Seven leads pass a curved window in a cast aluminium wall inside a servo motor. The edge must not cut them, and they are drawn through while the motor is being closed.

Datum: shaft axis and front face of the wall, z = 0.

- Wall 4 mm thick. Window 3.6 mm wide at the rear face with round ends, along radius 19.2, spanning 38 degrees between end centres about 135 degrees. The casting's draft, 3 degrees a side, narrows it to 3.2 mm at the front face.
- Leads: three of 1.5 mm, two of 1.1 mm, two of 0.8 mm, side by side on that radius.
- A steel plate lies on the wall inside the window; its straight edge is 16.5 mm from the axis, square to the 135 degree line.
- In front of the wall, 2 mm of height is free.
- The piece must stay in place when leads are pulled rearward.
- Warm air near a 120 °C winding.
- 10,000 a year.

Silicone stays soft near the hot winding and can be pressed into place by hand, so the grommet is compression-moulded in it.

The body follows the window's curve but is 3.7 mm wide, 0.1 mm more than the opening at the rear and 0.5 mm more at the front, and holds by that squeeze. It is as deep as the wall, 4 mm, with a 0.4 mm chamfer to start it.

Leads are pulled rearward, so a 1 mm lip on the front keeps the grommet from following them. The lip is 4.2 mm wide but shifted outward by 0.5 mm. It overlaps the wall on the outer side and a little at the ends, and just clears the steel plate inside.

One slot, 2.1 mm wide, takes all the leads in a row, so that none needs a hole of its own. The window squeezes it to 2.0 mm at the rear and 1.6 mm at the front, which still passes the 1.5 mm leads. A slot of 1.5 mm would be squeezed to 1.4 mm and 1.0 mm, and the leads would drag in the rubber as they are drawn through. The wider slot leaves walls of 0.8 mm between leads and casting, and 0.4 mm at the tip of the chamfer.

The part in CadQuery (millimetres):

```python
"""Window grommet. Squeezed by the window, it keeps the leads off its edges; z = 0 is the underside of its lip."""

import math

import cadquery as cq

LEAD_IN = 0.4
BULKHEAD_T = 4
WINDOW_R, WINDOW_W, WINDOW_ANGLE, WINDOW_SPAN = 19.2, 3.6, 135, 38
WINDOW_GRIP, WINDOW_LIP, LEAD_SLOT = 0.1, 0.5, 2.1  # its grommet; the window squeezes the slot to 1.6 at the front, for leads of 1.5


def polar(radius, angle):
    return radius * math.cos(math.radians(angle)), radius * math.sin(math.radians(angle))


def window_outline(width, radius=WINDOW_R):
    inner, outer = radius - width / 2, radius + width / 2
    start, end = WINDOW_ANGLE - WINDOW_SPAN / 2, WINDOW_ANGLE + WINDOW_SPAN / 2
    return (
        cq.Workplane("XY")
        .moveTo(*polar(outer, start))
        .threePointArc(polar(outer, WINDOW_ANGLE), polar(outer, end))
        .tangentArcPoint(polar(inner, end), relative=False)
        .threePointArc(polar(inner, WINDOW_ANGLE), polar(inner, start))
        .tangentArcPoint(polar(outer, start), relative=False)
        .close()
    )


width = WINDOW_W + WINDOW_GRIP
grommet = window_outline(width).extrude(-BULKHEAD_T).faces("<Z").edges().chamfer(LEAD_IN)
grommet = grommet.union(window_outline(width + WINDOW_LIP, WINDOW_R + WINDOW_LIP).extrude(1))
grommet = grommet.cut(window_outline(LEAD_SLOT).extrude(BULKHEAD_T, both=True))

result = grommet
```
